A 1.6 kg tape drive slides into the back of a rack unit, and this piece closes the bay behind it, carries its rear fittings and is what a technician pulls on, without tools. Seen from the front, with x right of the unit's centreline and z up from its underside, the bay is open from x −89 to 85 and up to z 42.8, and the cover's tabs leave room from x −104 to 100; a 3 mm rod sticks out at x −103, z 11. The drive's side rails offer M3 threads at x −77 and 53, z 9.65 and 33.65, a connector at x 77, z 10.8 and 32.8, and a SAS port behind a window of 15 x 13 mm at x 8, z 31.5, with threads 12 mm either side. A 40 mm fan blows out at x −42, z 21.8, and captive thumb screws in 5.6 mm ferrules meet nuts at x −94.5 and 90.5, z 10. Build 4,000 a year.

A flat cover with handles is enough, so this is 1 mm galvanised sheet from the turret punch with two bends. It runs from x −100 to 96, which overlaps the bay by 11 mm on each side and gives the thumb screws solid wall behind them.

The handles are the ends of the sheet itself, bent back as tabs 21 mm high that stand 12 mm out. One at each end lets the technician pull the drive straight. They start at z 22, because lower down the left tab, at x −102, would foul the rod.

The fan blows through a round field of 4.5 mm square holes, small enough to keep fingers out without a separate guard. Screw holes are 3.4 mm for M3, and 4.2 mm for the fan's 3.9 mm tapping screws. Hands touch this piece, so its rim, vents and window get a 0.2 mm edge break. That doesn't blunt the tabs' four free corners, which could cut the hand that pulls if they were left square, so they are rounded to 3 mm in the punch. Sheet this thin and wide is too limp to tumble, so it is brushed flat before bending.

The model, in FreeCAD:

```python
"""Drive plate."""

import FreeCAD as App
import Part
from FreeCAD import Vector
from math import hypot, sqrt

HEIGHT = 43.6
T = 1
MID = HEIGHT / 2
M3_CLEAR = 3.4
EDGE_BREAK = 0.2  # on the rim, vents and window
GRID, GRID_PITCH = 4.5, 5.7  # square vent holes
DRIVE_X = (-85, 61)
DRIVE_H = 41.3
DRIVE_MID = T + DRIVE_H / 2
THUMBS = (-94.5, 90.5)
THUMB_Z = 10
PLATE_X = (-100, 96)
FERRULE = (5.6, 3)
PULL_TAB = (21, 12)
TAB_R = 3  # on the tabs' free corners, where hands pull
CARRIER_BOLT = (9, 12)
FAN = 40
FAN_HOLE = 16
DRIVE_FAN_X = -42
PLUG_X = 77
PLUG_HOLES = (-11, 11)
PORT = (8, 31.5)
PORT_HOLES = (-12, 12)
SIDES = (1, -1)  # right, left


def block(x0, x1, y0, y1, z0, z1):
    return Part.makeBox(x1 - x0, y1 - y0, z1 - z0, Vector(x0, y0, z0))


def flange(x, side, y0, y1, height, t):
    """A wall bent up along the end of the sheet at x; inner radius t."""
    s = sqrt(0.5)

    def at(u, z):
        return Vector(x + side * u, y0, z)

    profile = Part.Wire([
        Part.Arc(at(0, 0), at(2 * t * s, 2 * t * (1 - s)), at(2 * t, 2 * t)).toShape(),
        Part.LineSegment(at(2 * t, 2 * t), at(t, 2 * t)).toShape(),
        Part.Arc(at(t, 2 * t), at(t * s, 2 * t - t * s), at(0, t)).toShape(),
        Part.LineSegment(at(0, t), at(0, 0)).toShape(),
    ])
    bend = Part.Face(profile).extrude(Vector(0, y1 - y0, 0))

    x0, x1 = sorted((x + side * t, x + side * 2 * t))
    middle = (x0 + x1) / 2
    wall = block(x0, x1, y0, y1, 2 * t, height)
    corners = [e for e in wall.Edges if abs(e.CenterOfMass.x - middle) < 0.01 and e.CenterOfMass.z > height - 0.01]
    wall = wall.makeFillet(TAB_R, corners)
    rim = [e for e in wall.Edges if abs(e.CenterOfMass.x - middle) > 0.01 and e.CenterOfMass.z > 2 * t + 0.01]
    wall = wall.makeChamfer(EDGE_BREAK, rim)
    return bend.fuse(wall)


def grille(x, y, columns, rows):
    return [(x + (i - (columns - 1) / 2) * GRID_PITCH, y + (j - (rows - 1) / 2) * GRID_PITCH) for i in range(columns) for j in range(rows)]


def fan_holes(x, y):
    return [(x + i * FAN_HOLE, y + j * FAN_HOLE) for i in SIDES for j in SIDES]


def fan_vents(x, y):
    return [p for p in grille(x, y, 6, 6) if hypot(p[0] - x, p[1] - y) < FAN / 2 - 2]


def discs(points, d):
    return [Part.makeCylinder(d / 2, T, Vector(x, y, 0)) for x, y in points]


def openings(points, width, height):
    return [block(x - width / 2, x + width / 2, y - height / 2, y + height / 2, 0, T) for x, y in points]


CARRIER_SCREWS = [(x, DRIVE_MID + s * CARRIER_BOLT[1]) for x in (DRIVE_X[0] - T + CARRIER_BOLT[0], DRIVE_X[1] + T - CARRIER_BOLT[0]) for s in SIDES]
PLATE_SCREWS = CARRIER_SCREWS + [(PLUG_X, MID + z) for z in PLUG_HOLES] + [(PORT[0] + x, PORT[1]) for x in PORT_HOLES]


def plate_sheet():
    """Seen from behind, with a pull tab at each end."""
    bottom, top, (high, long) = 0.5, HEIGHT - 0.5, PULL_TAB
    x0, x1 = PLATE_X

    def on_face(edge):
        return abs(edge.CenterOfMass.z - T / 2) > T / 2 - 0.01

    # the ends are cut edges only below the pull tabs
    lower = block(x0, x1, bottom, top - high, 0, T)
    lower = lower.makeChamfer(EDGE_BREAK, [e for e in lower.Edges if on_face(e) and e.CenterOfMass.y < top - high - 0.01])
    upper = block(x0, x1, top - high, top, 0, T)
    upper = upper.makeChamfer(EDGE_BREAK, [e for e in upper.Edges if on_face(e) and e.CenterOfMass.y > top - 0.01])

    # square openings, with broken edges
    def inside(edge):
        c = edge.CenterOfMass
        return x0 + 1 < c.x < x1 - 1 and bottom + 1 < c.y < top - 1

    plate = lower.fuse(upper).removeSplitter()
    plate = plate.cut(openings(fan_vents(DRIVE_FAN_X, MID), GRID, GRID) + openings([PORT], 15, 13))
    plate = plate.makeChamfer(EDGE_BREAK, [e for e in plate.Edges if on_face(e) and inside(e)])

    plate = plate.cut(
        discs(fan_holes(DRIVE_FAN_X, MID), 4.2)
        + discs(PLATE_SCREWS, M3_CLEAR)
        + discs([(x, THUMB_Z) for x in THUMBS], FERRULE[0])
    )
    plate = plate.multiFuse([
        flange(x0, -1, top - high, top, long, T),
        flange(x1, 1, top - high, top, long, T),
    ])
    return plate.removeSplitter().mirror(Vector(0, 0, 0), Vector(1, 0, 0))


result = plate_sheet()
Part.show(result)
```
